Four carriages slide up and down one column, and this rail guides their inner side. Zero is the column's centre line, the mounting plate's rear face and the lowest carriage's lowest height. Rollers of 30 mm, 22 to 31 mm out, run with 0.05 mm play between two 3 x 18 mm strips, on the plate and under this rail. The rail's strip has M3 screws 35.5 mm out at −31, 59.5, 150, 240.5 and 331 mm. Nuts 38 mm across travel on the centre line. Crossbars, up to 39 mm deep, end 46.5 mm out on the carriages' tongues, and sweep heights −10 to 35, 75 to 130, 160 to 225 and 245 to 320 mm. The plate offers M5 screws 46 mm out at −39, 49, 147.5 and 345.5 mm, and 5 mm pins at −25 and 61 mm. A roller presses with up to 120 N, in a crash 1 kN. Ten a year.

The rail is an L: a web that stands on the plate and a lip that reaches over the rollers. Two strips, a roller and the play add up to 6 + 30 + 0.05 = 36.05 mm, the height of the lip's underside. Foot and underside are finished in one set-up, because their distance sets the play.

The lip starts 23 mm from the centre line, which lets the nuts pass with 4 mm to spare. It is 12 mm thick and holds the M3 threads.

Three notches through the web let the crossbars in. They are 40.5 mm deep, 1.5 mm more than the bars need, and leave at least 5 mm above and below each sweep. The upper two carriages share one notch of 185 mm, where the lip bridges alone; a crash there gives at most 1,000 x 185/4 / 361 = 128 MPa, less than half of what 6061 takes. Each of the four feet has one M5 thread.

It is milled from 6061 flat bar and hard anodised.

CAD program (build123d, mm):

```python
"""Right inner guide. Y is the height, and the brief's zero lies at Y = 125; Z is the depth behind the plate, and "out" is toward -X."""

from build123d import *

PITCH = {3: 0.5, 4: 0.7, 5: 0.8, 6: 1, 8: 1.25, 10: 1.5}
TAP_DRILL = {3: 2.5, 4: 3.3, 5: 4.2, 6: 5, 8: 6.8, 10: 8.5}
LEAD_IN = 0.5
DOWEL_D = 5
DOWEL_DEEP = 11
FRAME_M, FRAME_DEEP = 5, 14  # screws into the edges of plates and bars
ROLLER_D = 30
ROLLER_W = 9
ROLLER_PLAY = 0.05  # between each roller and the strip that it doesn't run on
SHIM_T = 1
SHOE_T = 6
STRIP_T = 3
STRIP_OUT = 31.5
BLOCK_W = 42
GUIDE_LOW, GUIDE_TOP, GUIDE_H, GUIDE_LIP, GUIDE_BACK = 74, 476, 48, 23, 51
LINER_T = 3
LINER_PLAY = 0.15
SHOE_FOOT = BLOCK_W / 2 + 2 * SHIM_T + ROLLER_W
CHANNEL_FLOOR = SHOE_FOOT + SHOE_T + LINER_PLAY + LINER_T
CHANNEL_H = 2 * STRIP_T + ROLLER_D + ROLLER_PLAY
OUTER_L = 180
SEAM = 1
GUIDE_MID = (GUIDE_LOW + GUIDE_TOP) / 2
WEB_X = 46  # screw line in the webs
INNER_SCREWS, INNER_DOWELS = (86, 174, 272.5, 470.5), (100, 186)
NOTCHES, NOTCH_H, NOTCH_R = [(110, 165), (195, 265), (280, 465)], 40.5, 5  # the tongues pass through these
STRIP_M, STRIP_SCREW_X, STRIP_SCREWS = 3, 4, [k * (OUTER_L + SEAM) / 2 for k in range(-2, 3)]
LIP_SCREW_X, LIP_DEEP = STRIP_OUT + STRIP_SCREW_X, 8  # a second strip is screwed under each lip
DOWN = (Align.CENTER, Align.CENTER, Align.MAX)
Y = Vector(0, 1, 0)
Z = Vector(0, 0, 1)
STRIP_LEVELS = [GUIDE_MID + y for y in STRIP_SCREWS]


def at(point, axis=Z, x_dir=None):
    """The place at a point whose Z runs along axis."""
    return Location(Plane(origin=point, x_dir=x_dir, z_dir=axis))


def mouths(points, way):
    """Places for holes that enter at these points and run along way."""
    return Locations(*[at(point, -way) for point in points])


def drilled(d, deep):
    Cylinder(d / 2, deep, align=DOWN, mode=Mode.SUBTRACT)


def tapped(m, deep):
    drilled(m, deep)
    drilled(TAP_DRILL[m], deep + 2 * PITCH[m])


def seat(d, deep):
    """A reamed or bored hole with its lead-in."""
    drilled(d, deep)
    Cone(d / 2, d / 2 + LEAD_IN, LEAD_IN, align=DOWN, mode=Mode.SUBTRACT)


def blind_dowel(d=DOWEL_D):
    seat(d, DOWEL_DEEP)


def guide_section(way):
    """The L of a guide; way is 1 where its web lies toward +X of the column."""
    with BuildSketch(Plane.XZ) as section:
        with BuildLine():
            corners = [(CHANNEL_FLOOR, 0), (GUIDE_BACK, 0), (GUIDE_BACK, GUIDE_H), (GUIDE_LIP, GUIDE_H), (GUIDE_LIP, CHANNEL_H), (CHANNEL_FLOOR, CHANNEL_H)]
            Polyline(*[(way * x, z) for x, z in corners], close=True)
        make_face()
    return section.sketch


with BuildPart() as guide:
    extrude(Pos(0, GUIDE_LOW) * guide_section(-1), GUIDE_TOP - GUIDE_LOW, dir=Y)
    with BuildSketch(Plane.YZ.offset(-GUIDE_BACK)):
        for low, high in NOTCHES:
            with Locations(((low + high) / 2, 0)):
                RectangleRounded(high - low, 2 * NOTCH_H, NOTCH_R)
    extrude(amount=GUIDE_BACK - CHANNEL_FLOOR, mode=Mode.SUBTRACT)
    with mouths([(-WEB_X, z, 0) for z in INNER_SCREWS], Z):
        tapped(FRAME_M, FRAME_DEEP)
    with mouths([(-WEB_X, z, 0) for z in INNER_DOWELS], Z):
        blind_dowel()
    with mouths([(-LIP_SCREW_X, z, CHANNEL_H) for z in STRIP_LEVELS], Z):
        tapped(STRIP_M, LIP_DEEP)

result = guide.part
```
